- Upright for a monitor and keyboard at the corner of a machine.
- Datum: the top of its foot plate, on the post's axis.
- Foot plate: four holes for M8 x 25 screws from below, on a 30 x 30 mm square. 19 mm of each screw enters the post.
- Console arm: bears on one side over 50 mm of height, with its middle at 312. It has four M6 screws, 30 apart across and 28 apart in height.
- The customer sets the console's height, and needs about 100 mm upward from there.
- Load: a person pulling on the monitor's top edge, 100 N at 665 above the foot.
- Workshop air with glass dust.
- 60 a year.

Height adjustment decides the section. A 60 x 60 T-slot profile has two 8 mm slots on each face, 30 apart, exactly the arm's spacing. The arm can then slide to any height without a row of drilled holes.

With the console raised by 100, the pull acts at 765 and gives 100 x 765 = 76.5 N m at the foot. The section's second moment is about 64 cm⁴, so the stress is only about 3.6 MPa; a smaller square profile would be strong enough but would lose the 30 mm slot spacing.

The length is 455. The arm's top edge is at 337, which leaves 118 mm to move up.

The profile is sawn from stock 6063-T6, and both ends are broken by 0.3. Four M8 threads, 21 deep, are tapped straight into the foot end, in the solid metal between slots and hollow core. No welding or bracket is needed.

The model, in CadQuery:

```python
"""Post. The origin is on its axis at the underside of the foot plate, 15 below the brief's datum."""

import math
import cadquery as cq

PITCH = {3: 0.5, 4: 0.7, 5: 0.8, 6: 1, 8: 1.25, 16: 2}
TAP_DRILL = {3: 2.5, 4: 3.3, 5: 4.2, 6: 5, 8: 6.8, 16: 14}


def both(size):
    return -size, size


EDGE_BREAK = 0.3
POST = 60
POST_LENGTH = 455
POST_FOOT = (70, 110, 15)
POST_SCREW_D, POST_SCREW_LENGTH, POST_SCREW_GRIP = 8, 25, 6
POST_SCREWS = [(x, y) for x in both(15) for y in both(15)]


def thread_depth(d, length, grip):
    return math.ceil(2 * (length - grip + 1.5 * PITCH[d])) / 2


POST_SLOT = [(-4, 0), (-4, -2.2), (-8, -2.2), (-8, -5), (-4, -9), (4, -9), (8, -5), (8, -2.2), (4, -2.2), (4, 0)]  # 8 mm T-slot
POST_FACE = [(-POST / 2, POST / 2), *((x + u, POST / 2 + v) for x in both(POST / 4) for u, v in POST_SLOT)]
POST_OUTLINE = [(x * c - y * s, x * s + y * c) for c, s in ((1, 0), (0, -1), (-1, 0), (0, 1)) for x, y in POST_FACE]
POST_CORE = [(0, -22), (9, -8), (22, 0), (9, 8), (0, 22), (-9, 8), (-22, 0), (-9, -8)]


def make_post(edge=EDGE_BREAK):
    foot = cq.Workplane("XY", origin=(0, 0, POST_FOOT[2]))
    post = foot.polyline(POST_OUTLINE).close().extrude(POST_LENGTH)
    if edge:
        # Chamfers the outline of both sawn ends.
        post = post.faces("|Z").edges().chamfer(edge)

    core = foot.polyline(POST_CORE).close().extrude(POST_LENGTH)

    # Tapped holes: blind with the drill two pitches deeper than the thread.
    depth = thread_depth(POST_SCREW_D, POST_SCREW_LENGTH, POST_SCREW_GRIP)
    threads = foot.pushPoints(POST_SCREWS).circle(POST_SCREW_D / 2).extrude(depth)
    drills = foot.pushPoints(POST_SCREWS).circle(TAP_DRILL[POST_SCREW_D] / 2).extrude(depth + 2 * PITCH[POST_SCREW_D])

    return post.cut(core).cut(threads).cut(drills)


result = make_post()
```
